A drone's landing leg comes off by hand, and this part is the fixed half of that joint, glued into a nylon mount. Along the leg's axis, upward from the plane where the leg's 25.6 mm flange seats, the mount's flat mouth lies at 12 mm, its 24.3 mm bore runs on to 36 mm, and a 3 mm cross pin at 24 mm stops the leg from turning; the leg's 17.94 mm pilot enters by 27 mm, and a hand collar with an M28 × 1.5 internal thread reaches 10 mm up. A hard landing puts 270 N on the leg, which leans 28 degrees: about 240 N along it and 29 N m of bending at the seat. It must stand wet grit and frequent removal; 240 a year.

Grit and repeated screwing would wear a thread in nylon, so the joint gets a metal socket, turned from 6061 and anodised. The first 12 mm carry the M28 × 1.5 thread. Above it the body steps down to 24 mm for the glued length, with 0.15 mm of glue all round. The step rests on the mount's mouth, so that the landing push goes into the nylon face and not through the glue. For that the glued length is 23.5 mm, 0.5 mm less than the bore's depth: at the full 24 mm, a bore sintered 0.3 mm short, or glue caught at its end, would hold the step off the mouth. The 18 mm bore guides the leg's pilot with 0.06 mm of play. That leaves a 3 mm wall, which starts 12 mm above the seat; there the 127 N across the leg bring the bending to 30.2 N m, which gives 30,200 / 928 = 33 MPa. The cross hole is reamed to 2.97 mm, so that the pin presses in and stays when the leg is off.

The part in FreeCAD (millimetres):

```python
"""Leg socket. z runs up the leg's axis from the skid's axis; the plane where the leg's flange seats, the brief's zero, is at z = 226."""

import FreeCAD as App
import Part
from FreeCAD import Vector

DOWEL_D, DOWEL_GRIP = 3, 0.03  # a pressed pin's hole is reamed so much under size
LEG_SEAT = 226
BOSS_FROM = 238
LEG_PIN = 250
SOCKET_TO = 261.5  # 0.5 short of the bore's end, so that the step rests on the mount's mouth
COLLAR_M = 28
SOCKET_D = 24
LEG_PILOT = 18


def turned(profile):
    """Revolves corners (radius, height) about the z axis."""
    corners = [Vector(r, 0, z) for r, z in profile]
    face = Part.Face(Part.makePolygon([*corners, corners[0]]))
    return face.revolve(Vector(0, 0, 0), Vector(0, 0, 1), 360)


LEG_SOCKET = [(13, LEG_SEAT), (COLLAR_M / 2, LEG_SEAT + 1), (COLLAR_M / 2, BOSS_FROM), (SOCKET_D / 2, BOSS_FROM), (SOCKET_D / 2, SOCKET_TO - 0.5), (11.5, SOCKET_TO)]
LEG_PIN_HOLE = DOWEL_D - DOWEL_GRIP

socket = turned([(LEG_PILOT / 2, LEG_SEAT), *LEG_SOCKET, (LEG_PILOT / 2, SOCKET_TO)])
socket = socket.cut(Part.makeCylinder(LEG_PIN_HOLE / 2, 32, Vector(0, -16, LEG_PIN), Vector(0, 1, 0)))

result = socket
Part.show(result)
```
